- One half of a hard ball, 100 mm across, inside a cloth cover. It turns with the axle and drives the ball. Datum: ball centre, axle along Z; this half is on -Z, its pole flat at z = -48.
- Axle: 5 mm steel, knurled from z = -44.5 to -36.3, end at -45.5. It passes 0.24 N m, and about 550 N sideways in a fall.
- A loose sleeve on the axle, 8 mm across, bears on this part at z = -35.3.
- Other half: rim face at z = -3.5, bore 96.4 mm, ledge at z = 5.1. Its right-hand thread has 3 mm pitch, 1.5 turns and 0.8 mm depth, and a bearing flank at 35 degrees to the axis. Screwed home, its ridge starts on +X with its root centred at z = -2.1; it is 2.2 mm wide at the root and 0.7 mm at the crest. It is opened by hand.
- Inside, a frame sweeps 43.4 mm from the axle and 45.7 mm from the centre.
- A speaker inside must be heard; its holes get 10 mm mesh discs.
- 100,000 a year.

ABS is tough enough for falls and moulds to a clean thread. The wall is 2 mm, which leaves the frame just over 2 mm of air. The spigot is only 1.3 to 1.4 mm thick. The band next to the rim grows to 4.1 mm, because the bore has to run straight there to let the core out. That band cools slowest and may sink, so the first mouldings have to show that the rim stays flat and round.

The axle presses into a 10 mm hub with a bore of 4.95 mm, 10.2 mm deep. In a fall, 550 N on 5 × 10.2 mm is 11 MPa on average; the axle's bending adds to that at the hub's ends, so a drop test has to prove it. Six ribs carry the hub's load out to the wall, and the hub's end at z = -35.3 takes the sleeve's thrust.

A spigot with the outside thread, 96 mm over its crests, reaches to z = 4.8 and enters the other half. The thread would lock in a plain cavity, so two slides form it. Its crests are round, and its flank leans like the mate's so that the two bear face to face.

Six 6 mm holes let the sound out, one between each two ribs. Outside, 24 flutes 0.5 mm deep give the fingers a grip. They open toward the pole, so they leave the mould freely.

CAD program (CadQuery, mm):

```python
"""Drive shell. The half that the axle is pressed into, with the threaded spigot."""

import math
import cadquery as cq

SHELL_R, SHELL_WALL, POLE_Z = 50, 2, 48
RIM_Z, SPIGOT_Z, SPIGOT_BORE = -3.5, 4.8, 91.8
THREAD_D, THREAD_PITCH, THREAD_DEPTH, THREAD_TURNS = 96, 3, 0.8, 1.5
THREAD_ROOT, THREAD_CREST, THREAD_START, THREAD_PLAY = 2.2, 0.7, -2.1, 0.2
THREAD_RAMP, THREAD_ROUND = 35, 0.5  # a round-crested bottle thread: its bearing flank lies at this angle to the axis, like the mate's
FLUTES, FLUTE_R, FLUTE_DEPTH, FLUTE_LATITUDE = 24, 2.5, 0.5, 28  # a grip for the fingers on each half
HUB_D, HUB_Z, HUB_RIBS = 10, -35.3, 6
VENT_R = 18
VENT_D = 6
AXLE_D = 5
AXLE_START = -45.5
KNURL_BORE = AXLE_D - 0.05
RIB = 1.2
DRAFT = 1
FINE_DRAFT = 0.6
LEAD_IN = 0.4


def polar(radius, angle):
    return radius * math.cos(math.radians(angle)), radius * math.sin(math.radians(angle))


def lean(depth, draft=DRAFT):
    return abs(depth) * math.tan(math.radians(draft))


def post(at, z0, z1, d, draft=DRAFT):
    """A boss or a cored hole from z0 to z1, d across at z1 and wider toward z0."""
    cone = cq.Solid.makeCone(
        d / 2 + lean(z1 - z0, draft), d / 2, abs(z1 - z0), cq.Vector(*at, z0), cq.Vector(0, 0, z1 - z0)
    )
    return cq.Workplane(obj=cone)


AXIS = (0, 0)


def on_sphere(radius, z):
    return math.sqrt(radius**2 - z**2), z


def helix_ridge(root_r, crest_r, root_w, crest_w, lead, z, turns, skew, corner):
    """A right-hand ridge that starts on +X at height z, as half turns. Its foot sinks into the wall; its crest lies skew higher, with round corners."""
    foot, sunk = root_r - 0.25, 0.25 / (crest_r - root_r)
    foot_w, foot_z, crest_z = root_w + (root_w - crest_w) * sunk, z - skew * sunk, z + skew
    section = (
        cq.Sketch()
        .polygon([
            (foot, foot_z - foot_w / 2),
            (crest_r, crest_z - crest_w / 2),
            (crest_r, crest_z + crest_w / 2),
            (foot, foot_z + foot_w / 2),
            (foot, foot_z - foot_w / 2),
        ])
        .vertices(">X")
        .fillet(corner)
    )
    path = cq.Wire.makeHelix(lead, lead / 2, root_r, center=cq.Vector(0, 0, z))
    ridge = cq.Workplane("XZ").placeSketch(section).sweep(path, isFrenet=True)
    return [
        ridge.rotate((0, 0, 0), (0, 0, 1), 180 * k).translate((0, 0, k * lead / 2))
        for k in range(round(2 * turns))
    ]


RAMP_RUN = 1 / math.tan(math.radians(THREAD_RAMP))  # of the bearing flank, for each mm of depth
THREAD_SKEW = THREAD_DEPTH * RAMP_RUN - (THREAD_ROOT - THREAD_CREST) / 2


def around(body, count):
    """Copies of a body about Z, the first half a step from +X."""
    solid = body.val()
    return (
        cq.Workplane()
        .polarArray(0, 180 / count, 360, count)
        .eachpoint(lambda loc: solid.moved(loc), useLocalCoordinates=True)
    )


def flutes():
    """Shallow grooves along the meridians; they open toward the pole, and so leave the cavity."""
    radius, z = polar(SHELL_R + FLUTE_R - FLUTE_DEPTH, -FLUTE_LATITUDE)
    flute = (
        cq.Workplane()
        .cylinder(20, FLUTE_R)
        .rotate((0, 0, 0), (0, 1, 0), FLUTE_LATITUDE)
        .translate((radius, 0, z))
    )
    return around(flute, FLUTES)


def hub_ribs(root_z, top_z, inner_r, count):
    """Gussets from a hub out to the shell's wall."""
    outer_r, wall_z = on_sphere(SHELL_R - SHELL_WALL / 2, root_z + 2.5)
    limit = (
        cq.Workplane("XZ")
        .polyline([
            (0, root_z - 1),
            (on_sphere(SHELL_R - SHELL_WALL, root_z)[0], root_z - 1 / 2),
            (outer_r, wall_z),
            (inner_r + 2.5, top_z - 0.2),
            (0, top_z - 0.2),
        ])
        .close()
        .revolve(360, (0, 0, 0), (0, 1, 0))
    )
    gusset = (
        cq.Workplane(origin=(0, 0, root_z - 1))
        .center((inner_r + outer_r + 2) / 2, 0)
        .rect(outer_r + 2 - inner_r, RIB + 0.2)
        .extrude(top_z - root_z + 1, taper=FINE_DRAFT)
        .intersect(limit)
    )
    return around(gusset, count)


inside, core = SHELL_R - SHELL_WALL, THREAD_D / 2 - THREAD_DEPTH
floor_z = -POLE_Z + SHELL_WALL
bore = SPIGOT_BORE / 2 - lean(18)
blend = (bore, -math.sqrt(inside**2 - bore**2))
shell = (
    cq.Workplane("XZ")
    .moveTo(0, floor_z)
    .lineTo(0, -POLE_Z)
    .lineTo(*on_sphere(SHELL_R, -POLE_Z))
    .threePointArc(on_sphere(SHELL_R, -30), on_sphere(SHELL_R, RIM_Z))
    .lineTo(core, RIM_Z)
    .lineTo(core, SPIGOT_Z - 0.3)
    .lineTo(core - 0.3, SPIGOT_Z)
    .lineTo(SPIGOT_BORE / 2, SPIGOT_Z)
    .lineTo(*blend)
    .threePointArc(on_sphere(inside, -30), on_sphere(inside, floor_z))
    .close()
    .revolve(360, (0, 0, 0), (0, 1, 0))
    .cut(flutes())
)

start = THREAD_START + THREAD_ROOT - RAMP_RUN * (THREAD_DEPTH + THREAD_PLAY) + 0.02  # flank on flank when the rims meet
for half_turn in helix_ridge(core, THREAD_D / 2, THREAD_ROOT, THREAD_CREST, THREAD_PITCH, start, THREAD_TURNS, THREAD_SKEW, THREAD_ROUND):
    shell = shell.union(half_turn)

axle_bore = cq.Workplane(origin=(0, 0, AXLE_START)).circle(KNURL_BORE / 2).extrude(HUB_Z - AXLE_START)
shell = (
    shell
    .union(post(AXIS, floor_z, HUB_Z, HUB_D))
    .union(hub_ribs(floor_z, HUB_Z - 2, HUB_D / 2 - 1, HUB_RIBS))
    .cut(axle_bore)
    .cut(post(AXIS, HUB_Z, HUB_Z - LEAD_IN, KNURL_BORE - 0.02, 45))
)
for k in range(HUB_RIBS):
    shell = shell.cut(post(polar(VENT_R, k * 360 / HUB_RIBS), -POLE_Z, HUB_Z, VENT_D))

result = shell
```
